Each end of a robot's elbow axle runs in a 20 × 32 × 10 ball bearing, and this part holds that bearing in a fork cheek and sets the tension of the belt that pulls on the axle. The cheek is 10 mm thick with a 40 mm bore. From the cheek's outer face, the bearing's outer end stands 3.5 mm proud, and nothing may pass the inner face, where a moving leg runs 0.5 mm away. A 28 mm spacer on the axle reaches the bearing from inside. The axle must move at least 2 mm either way along the belt under 1,600 N a side (2,440 N at worst in use), be set alike on both cheeks against marks outside 23.5 mm radius, and then be locked by an M4 set screw 5 mm in from the outer face. 200 a year.

Turning an off-centre bearing seat moves the axle without slots or shims. The seat is offset 2.5 mm, so a 60° turn shifts the axle 2.5 × sin 60° = 2.2 mm.

The bush is turned from 6061-T6 and re-chucked off centre for the seat. Its 39.96 mm body slides in the cheek. The thinnest wall beside the bearing is 20 − 16 − 2.5 = 1.5 mm; the opposite side has 6.5 mm, and at mid-setting that side faces the set screw.

The bearing is pressed in 10 mm deep against a lip of 28.5 mm bore, which supports the outer ring and lets the spacer through.

Outside the cheek a 46 mm flange, 3.5 mm thick, has two flats 41 mm apart for a spanner. The axle's load turns the bush back with at most 2,440 × 0.0025 = 6 Nm. A 2 mm notch in the rim points at the marks.

CAD program (build123d, mm):

```python
"""Eccentric bush. z = 0 is the flange's outer face, 3.5 mm outside the cheek's outer face; the body runs into the cheek toward -z."""

from build123d import *

LEAD_IN = 0.4
SLIP = 0.04
TIGHT = 0.015  # a ball bearing's pressed ring has this much interference
FORK_WIDTH = 64
FORK_GAP = 44
ECCENTRIC, BUSH, BUSH_FLANGE, BUSH_FLATS, BUSH_RIM, BUSH_LIP, BUSH_POINTER = 2.5, 40, 46, 41, 3.5, 28.5, 2
AXLE_BEARING = (20, 32, 10)
AXLE_END = FORK_WIDTH / 2 + BUSH_RIM


def path_of(profile):
    """A turned piece's outline. A corner is (r, z) or (r, z, chamfer); a lone number is the radius of an arc to the next corner."""
    corners = [p for p in profile if isinstance(p, tuple)]
    path = []
    for p in profile:
        if isinstance(p, tuple) and len(p) == 3:
            k = corners.index(p)
            here = Vector(p[:2])
            path += [here + (Vector(q[:2]) - here).normalized() * p[2] for q in (corners[k - 1], corners[(k + 1) % len(corners)])]
        else:
            path.append(Vector(p) if isinstance(p, tuple) else p)
    return path


def section(profile):
    path = path_of(profile)
    with BuildSketch(Plane.XZ) as sketch:
        with BuildLine():
            for k, p in enumerate(path):
                after = path[(k + 1) % len(path)]
                if not isinstance(p, Vector):
                    RadiusArc(path[k - 1], after, p)
                elif isinstance(after, Vector):
                    Line(p, after)
        make_face()
    return sketch.sketch


def drill(points, d, start, end, plane=Plane.XY):
    """Round holes along the plane's normal, between two heights."""
    with Locations(*[plane.location * Pos(x, y, (start + end) / 2) for x, y in points]):
        Cylinder(d / 2, abs(end - start), mode=Mode.SUBTRACT)


def lead_in(point, d, mouth, way, plane=Plane.XY):
    """The chamfer at the mouth of a bore that runs on in the direction way."""
    radii = (d / 2 + LEAD_IN, d / 2)[::way]
    with Locations(plane.location * Pos(*point, mouth + way * LEAD_IN / 2)):
        Cone(*radii, LEAD_IN, mode=Mode.SUBTRACT)


BUSH_LENGTH = AXLE_END - FORK_GAP / 2


def bush_profile():
    r = (BUSH - SLIP) / 2
    return [(0, -BUSH_LENGTH), (r, -BUSH_LENGTH, LEAD_IN), (r, -BUSH_RIM), (BUSH_FLANGE / 2, -BUSH_RIM), (BUSH_FLANGE / 2, 0, 0.8), (0, 0)]


with BuildPart() as part:
    revolve(section(bush_profile()), Axis.Z)
    centre = (-ECCENTRIC, 0)
    drill([centre], BUSH_LIP, -BUSH_LENGTH, 0)
    drill([centre], AXLE_BEARING[1] - TIGHT, -AXLE_BEARING[2], 0)
    lead_in(centre, AXLE_BEARING[1] - TIGHT, 0, -1)
    with BuildSketch():
        with GridLocations(0, BUSH_FLATS + BUSH_FLANGE, 1, 2):
            Rectangle(BUSH_FLANGE, BUSH_FLANGE)
    extrude(amount=-BUSH_RIM, mode=Mode.SUBTRACT)
    drill([(-BUSH_FLANGE / 2, 0)], BUSH_POINTER, -BUSH_RIM, 0)

result = part.part
```
